Everything in a robot hand bolts to this one part, needed 500 times a year, half for left hands that mirror the right. From the wrist axis, distance out / across toward the thumb, in mm: the arm's coupling has M2.5 threads at 47.5/±8 and 57.5/0; four finger units take two M2 screws each, 15 and 23 behind knuckles at 121/±30 (splayed outward 6.5 degrees) and 125/±10 (1.5 degrees); the thumb's servo takes M2.5 at 87/15 and 95/15, and its base swings through the part's level between 55 and 80, beyond 5.5 across. The back cover's 2.2 mm screws pass at 101/±18.5, the palm cover needs M2 threads at 104/0 and 66/-15, a circuit board has 4.2 mm pressed posts at 50/0 and 66/0, and a lead passes at 58/-12; the hand lifts 2.6 kg centred 100 out.

All the mounting points can lie in one plane, so I make the frame a flat plate. Turned over, the right hand's frame becomes the left's, and one drawing serves both. It is laser-cut 7075-T6, 4 mm thick, with its holes drilled and tapped in a jig, because the finger units take their position from them.

The weakest place is the neck at the coupling's outer screw. It is 28 mm wide there, and that screw's hole and the lead's take 9 mm of it. The 2.6 kg load, 42 mm beyond, bends it with 1.1 N m. That is about 22 MPa, far below what 7075 bears.

From the neck the plate widens to 71 mm at the fingers and ends 113 mm out, just past their front screws. On the thumb's side it is cut back to 5.5 mm from the middle between 55 and 80.5 mm, which gives the thumb's base its room. The lead's hole is 6 mm, for a grommet.

The model, in build123d:

```python
"""Palm frame. Flat, so that the left hand's is the right hand's turned over."""

import math
from build123d import *

CLEAR = {2: 2.2, 2.5: 2.9, 3: 3.4, 5: 5.5}
FINGER_PITCH = 20
KNUCKLES = [(121, 1.5, 6.5), (125, 0.5, 1.5), (125, -0.5, -1.5), (121, -1.5, -6.5)]  # x, pitches toward the thumb, splay
ROOT_SCREWS = (-23, -15)
FRAME_Y = 5
FRAME = 4
FRAME_END = 113
LEDGE_SCREWS = [(47.5, -8), (47.5, 8), (57.5, 0)]
THUMB_AT = (59, 14, 15)
SWIVEL_X = 80
SWIVEL_SCREWS = (87, 95)
BACK_SCREWS, PALM_SCREWS, HAND_BOARD_SCREWS = [(101, -18.5), (101, 18.5)], [(104, 0), (66, -15)], [(50, 0), (66, 0)]
SERVO_HOLE = (58, -12)
SERVO_PORT = 6
SUB = Mode.SUBTRACT
X, Y, Z = Vector(1, 0, 0), Vector(0, 1, 0), Vector(0, 0, 1)


def at(x, y, z, way=Z, x_dir=None):
    """A place whose Z points along way: out of the face, for a hole or a screw."""
    return Location(Plane((x, y, z), x_dir=x_dir, z_dir=way))


def outline(*corners):
    """A face through corners (u, v) or (u, v, radius)."""
    with BuildSketch(mode=Mode.PRIVATE) as sketch:
        Polygon(*(c[:2] for c in corners), align=None)
        for u, v, r in (c for c in corners if len(c) == 3):
            fillet(sketch.vertices().sort_by_distance((u, v, 0))[0], r)
    return sketch.face()


def prism(face, axis, start, end):
    """A face drawn in (y, z), (x, z) or (x, y), extruded along X, Y or Z."""
    plane, way = {"X": (Plane.YZ, X), "Y": (Plane.XZ, Y), "Z": (Plane.XY, Z)}[axis]
    return Solid.extrude((plane * face).translate(way * start), way * (end - start))


def slab(face, axis, start, end, mode=Mode.ADD):
    add(prism(face, axis, start, end), mode=mode)


def chamfered(points):
    """A lathe outline of (r, z), where (r, z, c) is a corner broken by c."""
    out = []
    for before, (r, z, *c), after in zip(points[-1:] + points, points, points[1:] + points[:1]):
        for other in (before, after) if c else ():
            step = c[0] / math.dist((r, z), other[:2])
            out.append((r + (other[0] - r) * step, z + (other[1] - z) * step))
        out += [] if c else [(r, z)]
    return out


def revolved(points):
    return Solid.revolve(Face(Wire.make_polygon([(r, 0, z) for r, z in chamfered(points)])), 360, Axis.Z)


def drilled(places, steps, proud=0.5):
    """Holes of the outline steps (r, z), cut down from each place."""
    tool = revolved([(0, proud), (steps[0][0], proud), *steps, *([(0, steps[-1][1])] if steps[-1][0] else [])])
    add([tool.moved(place) for place in places], mode=SUB)


def plain(places, d, depth, proud=0.5):
    drilled(places, [(d / 2, -depth)], proud)


def on_top(points, y):
    return [at(x, y, z, Y) for x, z in points]


FRAME_TOP = FRAME_Y + FRAME


def knuckle_at(k, thumb=1):
    x, pitches, splay = KNUCKLES[k]
    return Pos(x, 0, thumb * pitches * FINGER_PITCH) * Rot(0, -thumb * splay, 0)


def root_screws(y):
    return [at(x, y, 0, Y) for x in ROOT_SCREWS]


def finger_screws(thumb):
    return [knuckle_at(k, thumb) * place for k in range(4) for place in root_screws(FRAME_TOP)]


edge = [(44.5, -12, 1), (52, -20, 6), (80, -30.5, 20), (96, -34), (FRAME_END, -35.5, 1), (FRAME_END, 35.5, 1), (96, 34), (SWIVEL_X + 0.5, 22.5, 1),
        (SWIVEL_X + 0.5, 5.5, 2), (55, 5.5, 2), (52.5, 12, 1), (44.5, 12, 1)]
with BuildPart() as frame:
    slab(outline(*edge), "Y", FRAME_Y, FRAME_TOP)
    for points, d in ((LEDGE_SCREWS, CLEAR[2.5]), (BACK_SCREWS, 2.4), (PALM_SCREWS, 2), (HAND_BOARD_SCREWS, 4.2), ([SERVO_HOLE], SERVO_PORT),
                      ([(x, THUMB_AT[2]) for x in SWIVEL_SCREWS], CLEAR[2.5])):
        plain(on_top(points, FRAME_TOP), d, FRAME + 1)
    plain(finger_screws(1), 2.4, FRAME + 1)

result = frame.part
```
